Where an arm leaves a drone's canopy, a notch lets the canopy be lifted straight off. The notch needs closing against spray and dust.

Requirements, measured from the arm's axis:
- The arm is a smooth round tube, 40 mm outside. The closure stays on it when the canopy is lifted, without screws or glue.
- The notch is 46 mm wide: a half circle above the axis, then straight sides down to the canopy's rim, 31 mm below.
- The canopy's wall is 2 mm thick and leans inward: at the notch's crown its outside lies about 3.5 mm further in along the arm than at the rim. Its place along the arm varies by about a millimetre besides.
- The frame's lower plate lies 26 to 29 mm below the axis. Its edge is 4.2 mm further in than the wall's outside at the rim.
- The closure is slid on from the tube's free end.
- Sun, 40 °C, water and pesticide drift; vibration, but no other load.
- 1,200 a year.

Grip without fasteners and a seal against a loosely placed wall both call for rubber. EPDM stands sun and water. I mould it in one piece, with the tool opening along the arm.

The bore is 39 mm on a 40 mm tube, so it stretches by 2.6% and stays put when the canopy comes off. A plug 46 mm wide and 8 mm deep goes into the notch. Outside it a 52 mm flange, 4 mm thick, overlaps the notch's edge by 3 mm on each side and shields the joint.

The leaning wall sets the plug's depth. The flange sits 0.7 mm clear of the rim, so that the canopy lifts past it, and a plug 4 mm deep would then reach 3.3 mm further in than the rim's outside. At the crown the wall only starts 3.5 mm in, so a gap of about 0.2 mm would stay open to spray and dust. The plug is therefore 8 mm deep, with the bore right through: 0.7 mm clearance, 3.5 mm lean, 2 mm wall and 1 mm shift add up to 7.2 mm. Only its lowest 7 mm stay 4 mm deep, to clear the lower plate: they end 0.9 mm short of its edge, and the deep part passes 2 mm above it.

Both outlines are round above the axis and run straight down to the rim, so the canopy lifts off past them. Below the bore 11.5 mm of rubber closes the rest of the notch. The flange's outer edge is rounded by 2 mm.

The model, in build123d:

```python
"""Arm collar. Closes the canopy's notch round an arm, which runs along x."""

from build123d import *

CUT = Mode.SUBTRACT
UP = (Align.CENTER, Align.CENTER, Align.MIN)
RUBBER_GRIP = 1  # by which a rubber ring is smaller than its tube
ARM_Z = 505
CANOPY_RIM_Z = 474
COLLAR_SEAT_D = 46
COLLAR_D = 52
INNER_D = 40


def barrel(diameter, start, end, end_diameter=None, mode=Mode.ADD):
    """A cylinder or cone between two points, in the part that is being built."""
    way = Vector(end) - Vector(start)
    with Locations(Plane(start, z_dir=way)):
        if end_diameter is None:
            Cylinder(diameter / 2, way.length, align=UP, mode=mode)
        else:
            Cone(diameter / 2, end_diameter / 2, way.length, align=UP, mode=mode)


def arch(width, drop, plane):
    """Round above the arm's axis and straight for drop below it."""
    with BuildSketch(plane) as outline:
        Circle(width / 2)
        Rectangle(width, drop, align=(Align.CENTER, Align.MAX))
    return outline.sketch


COLLAR_T = 4
PLUG_T = 8  # reaches through the canopy's leaning wall at the notch's crown
PLUG_FOOT_H = 7  # up from the rim the plug is only COLLAR_T deep, to clear the frame's lower plate

with BuildPart() as collar:
    extrude(arch(COLLAR_D, ARM_Z - CANOPY_RIM_Z, Plane.YZ), COLLAR_T)
    fillet(collar.faces().sort_by(Axis.X)[-1].edges(), 2)
    extrude(arch(COLLAR_SEAT_D, ARM_Z - CANOPY_RIM_Z, Plane.YZ), -COLLAR_T)
    extrude(arch(COLLAR_SEAT_D, ARM_Z - CANOPY_RIM_Z - PLUG_FOOT_H, Plane.YZ), -PLUG_T)
    barrel(INNER_D - RUBBER_GRIP, (-PLUG_T, 0, 0), (COLLAR_T, 0, 0), mode=CUT)

result = collar.part
```
